This is the left front leg of a push-along toy dog. It swings as the dog rolls, and its paw stands beside the wheel that really carries the weight.

Measured from the shoulder axis, at the leg's inner face:
- An ABS hub carries the leg. Its flange, 9.2 mm across, fills the first 1.4 mm of depth; its 6 mm spigot reaches 5.4 mm deep, and a 2.3 mm screw's tip 5.6 mm.
- The wheel's axle is 3.5 mm ahead and 15 mm below. A 2.4 mm crank pin circles it at 2.6 mm radius, reaches 2.4 mm into the leg, and must swing it.
- The floor is 24 mm below, and the paw may not touch it.

It swings about 10° each way, up to 3.5 times a second. A child may pull it outward with 67 N. We need 200,000 a year.

The pin circles while the leg only swings, so the leg needs a channel that drives it sideways and lets the pin slide lengthwise. Two ribs form it, about 0.25 mm wider than the pin, pointing from the shoulder through the axle. Cross ribs prop them from outside, where the crank pushes.

The leg is injection moulded in ABS, which cements well to the ABS hub. It is cored from its inner face, so socket, channel and ribs all draw one way and the visible side has no opening. Walls are 1.3 mm, but only about 0.7 mm at the bottom of the toe creases.

The hub's flange rests on an 8.6 mm boss set 1.4 mm deep, and its spigot is cemented in. Over 4 mm of length the joint has π × 6 × 4 = 75 mm², so 67 N gives 0.9 MPa when the pull is in line with the shoulder. Pulled by the paw, 17 mm lower, the leg pries on the boss's upper edge, 4.3 mm above the axis: 67 × (17 + 4.3) / 4.3 = 330 N, or 4.4 MPa on average. A well-wetted weld in ABS carries that, a starved one may not, so the first cemented legs must be pulled by the paw. A narrower hole behind it clears the screw's tip.

The underside of the paw lies about 22.7 mm below the shoulder, which leaves room for the toe to dip as the leg swings: at 10° back the paw comes down to about 23 mm, 1 mm clear of the floor. Fur strokes and toe creases are moulded in.

CAD program (CadQuery, mm):

```python
"""Left front leg."""

import math
import cadquery as cq

SKIN = 1.3
FIT = 0.2
DRAFT, SKIN_DRAFT = 0.7, 2.5
SCREW_L = 8
SLIP = 0.2
LEAD_IN = 0.3
TYRE_D = 18
HIPS = ((0.5, 24), (35.5, 24))
AXLES = ((-3, TYRE_D / 2), (35.5, TYRE_D / 2))  # the front one stands ahead of its shoulders, to carry the head
CRANK_PIN = 2.4
HIP_INSIDE = 13.1
LEG_IN = 15.4
LEG_BOSS = 8.6
HUB_FLANGE, HUB_SPIGOT = (9.2, 1.4), (6, 5.4)  # diameter, and how far each reaches into the leg
HIP_SCREW_D = 2.3
HUB_END = HIP_INSIDE - FIT / 2 - LEG_IN


def toward(angle, length=1.0):
    return cq.Vector(length * math.cos(math.radians(angle)), length * math.sin(math.radians(angle)), 0)


CRANK_WAYS = [cq.Vector(*axle, 0) - cq.Vector(*hip, 0) for hip, axle in zip(HIPS, AXLES)]
CRANK_LINES = [math.degrees(math.atan2(way.y, way.x)) for way in CRANK_WAYS]


def mass(at, size, full=2.0, blend=3.0, turn=0.0, lean=0.0, up=1):
    """A rounded mass of these half sizes (full: 2 an ellipsoid, 6 nearly a box). Below its middle it runs straight to the parting, so it draws along z."""
    (x0, y0, z0), (a, b, c), (co, si, _) = at, size, toward(turn).toTuple()

    def gap(x, y, z):
        p, q = abs((x - x0) * co + (y - y0) * si) / a, abs((y - y0) * co - (x - x0) * si) / b
        r = max(up * (z - z0), 0) / max(c - lean * (y - y0), 1)
        k = (p ** full + q ** full + r ** full) ** (1 / full) + 1e-9
        return (k - 1) / (math.hypot((p / k) ** (full - 1) / a, (q / k) ** (full - 1) / b, (r / k) ** (full - 1) / c) + 1e-9)
    return gap, blend, up


def relief(strokes, x, y):
    """The height of fur strokes and creases (x0, y0, x1, y1, half width, height); each is fullest a little past its middle."""
    high = 0
    for x0, y0, x1, y1, width, height in strokes:
        dx, dy = x1 - x0, y1 - y0
        t = ((x - x0) * dx + (y - y0) * dy) / (dx * dx + dy * dy)
        if 0 < t < 1:
            off = math.hypot(x - x0 - t * dx, y - y0 - t * dy) / width
            high += height * math.sin(math.pi * t ** 1.4) * max(1 - off * off, 0) ** 2
    return high


def sections(masses, spine, count, wall=0.0, fur=(), rise=(0, 0), side=1):
    """Sections over the blended masses, fanned out along a spine (start, bend, end) that lies inside them. They run a little past the parting."""
    def outside(x, y, z):
        d = 99
        for gap, blend, up in masses:
            g = gap(x, y, z)
            d = up * (min(up * d, up * g) - max(blend - abs(d - g), 0) ** 2 / (4 * blend))
        return d + wall + side * z * math.radians(SKIN_DRAFT)

    def point(u, v):
        fan = complex(u * math.sqrt(1 - 0.42 * v * v), v * math.sqrt(1 - 0.42 * u * u))
        t, tilt = (1 + fan.real) / 2, math.radians(102) * abs(fan)
        foot = a * (1 - t) ** 2 + 2 * b * t * (1 - t) + c * t * t + 1j * rise[0] * math.cos(tilt)
        way = fan / abs(fan) * (c - a) / abs(c - a) * math.sin(tilt)
        spot = lambda s: (foot.real + s * way.real, foot.imag + s * way.imag, side * (rise[1] + s) * math.cos(tilt))
        far, high = 0, outside(*spot(0))
        while high < 0:
            near, low, far = far, high, far + max(-high, 1)
            high = outside(*spot(far))
        for _ in range(9):
            s = near - low * (far - near) / (high - low)
            if abs(d := outside(*spot(s))) < 0.003:
                break
            near, low, far, high = (s, d, far, high) if d < 0 else (near, low, s, d)
        return spot(s)

    (a, b, c), (n, m) = (complex(*p) for p in spine), count
    rows = [[point(2 * i / (n - 1) - 1, 2 * j / (m - 1) - 1) for j in range(m)] for i in range(n)]
    for ease in (0.25, 0.25, -0.25, -0.25):
        rows = [[r[0], *([q + ease * (p - 2 * q + s) for p, q, s in zip(*three)] for three in zip(r, r[1:], r[2:])), r[-1]] for r in zip(*rows)]
    return [[(x, y, z + relief(fur, x, y)) for x, y, z in row] for row in rows]


def body(masses, spine, count, side=1, **more):
    """The solid under a loft through those sections, standing on z = 0. With wall: the room inside it."""
    wires = [
        cq.Wire.assembleEdges([cq.Edge.makeSpline([cq.Vector(*p) for p in row], parameters=list(range(len(row))))])
        for row in sections(masses, spine, count, side=side, **more)
    ]
    skin = cq.Solid.makeLoft(wires).Faces()[0]
    block = cq.Solid.makeBox(200, 200, 60, cq.Vector(-100, -100, 30 * side - 30))
    return min(block.split(skin).Solids(), key=lambda s: len(s.Faces()))


def post(at, d, start, end, draft=DRAFT):
    """A round boss or core pin along z: d across at start, growing with the draft toward end."""
    length = abs(end - start)
    plane = cq.Plane(origin=(*at, start), xDir=toward(50), normal=(0, 0, end - start))
    return cq.Solid.makeCone(d / 2, d / 2 + length * math.tan(math.radians(draft)), length).moved(plane.location)


def rib(at, turn, size, start, end, draft=DRAFT):
    """A straight rib or core blade along z: size at start, growing with the draft toward end."""
    grow = 2 * abs(end - start) * math.tan(math.radians(draft))
    return (
        cq.Workplane(cq.Plane(origin=(at.x, at.y, start), xDir=toward(turn), normal=(0, 0, 1)))
        .rect(*size)
        .workplane(offset=end - start)
        .rect(size[0] + grow, size[1] + grow)
        .loft(ruled=True)
        .val()
    )


def bore(at, d, mouth, floor):
    """A blind round seat along z, with a lead-in at its mouth."""
    inward = math.copysign(1, floor - mouth)
    return cq.Workplane(obj=post(at, d, floor, mouth)).union(
        cq.Workplane(obj=post(at, d - 0.2, mouth + inward * (LEAD_IN + 0.1), mouth - inward, 45))
    )


FRONT_LEG = [mass((1.3, -0.7, 0), (7.8, 8, 8.6), 2.2), mass((-0.4, -11, 0), (7, 10, 8.8), 2.5, 2),  # shoulder, forearm
             mass((-0.5, -17.6, 0), (5.8, 4.4, 10), 4, 2), mass((-4.3, -16.6, 0), (8.4, 4.7, 10), 2.8, 4)]  # heel, paw
FRONT_SPINE = ((1, 0), (1, -12), (-5, -17.5))
FRONT_FUR = [(-0.5, 0, 1, -8.5, 1.8, 0.8), (-5, -3, -5, -12, 1.4, 0.6), (1, -10, 3, -17, 1.5, 0.4), (-7.5, -12, -8.5, -23, 1, -0.7), (-10.5, -12, -11.3, -23, 0.9, -1)]
REAR_LEG = [mass((0.2, 1.7, 0), (11.8, 10.8, 9), 2.2), mass((2.2, -8.3, 0), (9, 8, 7.8), 2.2, 2),  # thigh, shin
            mass((7.5, -13.8, 0), (7.3, 7.6, 8.4), 2.2), mass((0.4, -17.3, 0), (9.6, 5.1, 10), 2.6, 2)]  # hock, paw
REAR_SPINE = ((0, 4), (4.5, -8), (-0.5, -17.5))
REAR_FUR = [(-9.3, 0, -8.8, -8, 1.4, 0.7), (-8.5, -3, -4.5, -11, 1.6, 0.8), (-4.5, -4, -0.5, -11, 1.4, 0.5), (-3, -14, -3.5, -24, 1, -0.7), (-6.8, -13, -7.3, -23, 0.9, -1)]


def leg(rear):
    """A leg, cored from its inner face, with the socket for its hub and the channel for the crank pin."""
    masses, spine, fur = (REAR_LEG, REAR_SPINE, REAR_FUR) if rear else (FRONT_LEG, FRONT_SPINE, FRONT_FUR)
    axle, line = CRANK_WAYS[rear], CRANK_LINES[rear]

    ribs = [rib(axle + toward(line, 3) + toward(line + 90, s * (CRANK_PIN / 2 + 0.65)), line, (15, 1), -1, 12, 0.55) for s in (-1, 1)]
    ribs += [rib(axle + toward(line + 90, s * (CRANK_PIN / 2 + 8.6)), line + 90, (16, 1), -1, 12, 0.55) for s in (-1, 1)]  # they prop the channel where the crank stops the leg
    room = body(masses, spine, (36, 28), wall=SKIN).cut(post((0, 0), LEG_BOSS, HUB_FLANGE[1], 12), *ribs).clean()

    return (
        cq.Workplane(obj=body(masses, spine, (66, 54), fur=fur))
        .cut(cq.Workplane(obj=room))
        .cut(bore((0, 0), HUB_SPIGOT[0] + SLIP / 2, HUB_FLANGE[1], HUB_SPIGOT[1] + 0.1))
        .cut(cq.Workplane(obj=post((0, 0), HIP_SCREW_D + 0.4, HUB_END + SCREW_L + 0.6, HUB_FLANGE[1])))
    )


result = leg(False)
```
